On each side of a small underwater vehicle a pipe carries leads out of the hull, and this part is the sealed seat for the pipe's inner end. The hull is a 6061 tube, 160 mm outside and 154 mm inside, with a 24 mm hole at the height of its axis. The pipe's nose is 15.85 mm in diameter and 10 mm long, with an O-ring 16.8 mm over its outside and 6 mm from the collar. That collar, 23 mm across and flat, must rest below the hull's curved surface, 79 mm from the hull's axis. Connectors up to 12 x 5 mm pass through. Expect 0.3 MPa of sea water outside and up to 190 N of side force from the pipe.

A 3 mm wall is too thin to hold a radial seal 6 mm down, so the seat needs a body of its own. I turn it from 6061, the hull's own alloy, and weld it in.

It goes in from inside. A 23.9 mm neck fills the hole, and behind it a 28 mm body stops against the hull's bore, which sets the depth while the weld is made from outside. The face lies at 79 mm. At the collar's edge the hull's surface has fallen to about 79.2 mm, so the collar's flat seat still lies below it all round.

The socket is 13 mm long, 3 mm more than the nose. Its bore is 16 mm, reamed after welding because the weld draws it. The mouth opens to 17 mm over 1.5 mm, wider than the fitted O-ring at 16.8, so the ring is squeezed gradually and not cut. The 12 x 5 mm connectors pass easily.

The model, in OpenSCAD:

```openscad
// Hull socket. The origin is the middle of its outer face, 79 mm from the hull's axis; z points out of the hull.

$fn = 96;

HULL_BORE = 154;
SOCKET_D = 24;
SOCKET_BODY = 28;
SOCKET_L = 13;
SOCKET_R = 79;
CONDUIT_PLUG = 16;

// The half section of a turned piece: [place along the axis, diameter].
module half_section(points)
    polygon([for (p = points) [p[1] / 2, p[0]]]);

neck = sqrt(pow(HULL_BORE / 2, 2) - pow(SOCKET_BODY / 2, 2)) - SOCKET_R;

module socket()
    rotate_extrude()
        half_section([
            [-SOCKET_L, CONDUIT_PLUG],
            [-SOCKET_L, SOCKET_BODY],
            [neck, SOCKET_BODY],
            [neck, SOCKET_D - 0.1],
            [-0.4, SOCKET_D - 0.1],
            [0, SOCKET_D - 0.9],
            [0, CONDUIT_PLUG + 1],
            [-1.5, CONDUIT_PLUG]
        ]);

socket();
```
